We steer a truck's drive wheel by turning its whole motor unit through ±90 degrees. This gear sits between the unit and its slewing bearing, and passes on the wheel's load.

Take the unit's top face as datum. It has six M10 threads on a 186 mm circle. The motor, 150 mm across, stands up through the gear's middle. The slewing bearing's inner ring lies 22 mm above the datum. It has a 160 mm bore and matching 11 mm holes.

Two pinions mesh with the gear, one from the steering motor and one from an angle sensor, 40 degrees apart. Each has 18 teeth of module 3 and 20 degrees, with its axis 162 mm from the steering axis. Their teeth lie from 1 to 23 mm above the datum. Torque on the gear is 160 Nm rated and 400 Nm at peak. Weight on the wheel is 4.7 kN. The gear turns slowly, 75 degrees a second, greased and in the open. Yearly need: 400.

From the centre distance follow 2 × 162 / 3 − 18 = 90 teeth, a ratio of 5. The peak tooth force is 400 Nm / 135 mm = 3.0 kN. Over 21 mm of common face that bends a tooth with about 110 MPa, so C45 without hardening is enough at this slow speed.

The blank is a ring laser cut from plate, which saves turning the whole middle into chips. In plate over 25 mm thick such a cut can stray by half a millimetre, and the motor has only 0.3 mm of room all round. So the laser leaves 2 mm a side, and the lathe bores the middle to 150.6 mm. The lathe then cuts a spigot, 3 mm high and 159.94 mm across, that centres the gear in the slewing bearing. The teeth are hobbed true to this spigot, so both pinions keep their backlash over the whole swing. That matters most for the angle sensor.

Two pinions 40 degrees apart and a swing of 180 degrees use 220 degrees of the teeth. I keep them all round, since the hob cuts a full ring anyway. Six 11 mm holes let the same M10 screws clamp bearing, gear and unit in one stack. The finish is blackened.

The model, in FreeCAD:

```python
"""Steering gear."""

import math
import FreeCAD as App
import Part
from FreeCAD import Vector

RUN = 0.06
MOTOR_D = 150
STEER_M = 3
RING_TEETH = 90
RING_W = 22
SLEW_BORE = 160
SLEW_IN_PCD = 186
RING_BORE = MOTOR_D + 0.6


def sin(degrees):
    return math.sin(math.radians(degrees))


def cos(degrees):
    return math.cos(math.radians(degrees))


def turn(*profile):
    """Revolves (radius, height) corners about Z."""
    points = [Vector(r, 0, z) for r, z in profile]
    face = Part.Face(Part.makePolygon(points + points[:1]))
    return face.revolve(Vector(0, 0, 0), Vector(0, 0, 1), 360)


def ring(pcd, count):
    return [(pcd / 2 * cos(360 * k / count), pcd / 2 * sin(360 * k / count)) for k in range(count)]


def spline(points):
    curve = Part.BSplineCurve()
    curve.interpolate(points)
    return curve.toShape()


def teeth(module, count):
    """Involute teeth of 20 degrees with their root fillets, the first on +X."""
    pitch = module * count / 2
    base, tip, root = pitch * cos(20), pitch + module, pitch - 1.25 * module

    def involute(a):
        return math.tan(a) - a

    def half(r):
        return math.degrees((math.pi - BACKLASH * 2) / 2 / count + involute(math.radians(20)) - involute(math.acos(min(base / r, 1))))

    def polar(r, a):
        return Vector(r * cos(a), r * sin(a), 0)

    fillet = (0.42 if count < 30 else 0.32) * module
    low = root + fillet
    flank = [(root, half(low) + math.degrees(0.73 * fillet / root))]
    flank += [(r, half(r)) for r in (low + (tip - low) * k / 4 for k in range(5))]
    edges = []
    for a in (360 * k / count for k in range(count)):
        edges += [
            spline([polar(r, a - h) for r, h in flank]),
            Part.Arc(*(polar(tip, a + k * flank[-1][1]) for k in (-1, 0, 1))).toShape(),
            spline([polar(r, a + h) for r, h in flank[::-1]]),
            Part.LineSegment(polar(root, a + flank[0][1]), polar(root, a + 360 / count - flank[0][1])).toShape(),
        ]
    return Part.Face(Part.Wire(edges))


BACKLASH = 0.06  # in modules, off each gear's tooth
CLEAR = {3: 3.4, 4: 4.5, 5: 5.5, 6: 6.6, 8: 9, 10: 11, 12: 13.5}


def make_steering_gear():
    spigot = (SLEW_BORE - RUN) / 2
    part = teeth(STEER_M, RING_TEETH).extrude(Vector(0, 0, RING_W))
    part = part.cut([Part.makeCylinder(CLEAR[10] / 2, RING_W, Vector(x, y, 0)) for x, y in ring(SLEW_IN_PCD, 6)])
    part = part.fuse(turn((0, RING_W), (spigot, RING_W), (spigot, RING_W + 2.5), (spigot - 0.5, RING_W + 3), (0, RING_W + 3)))
    part = part.cut(Part.makeCylinder(RING_BORE / 2, RING_W + 3))
    return part.removeSplitter()


result = make_steering_gear()
Part.show(result)
```
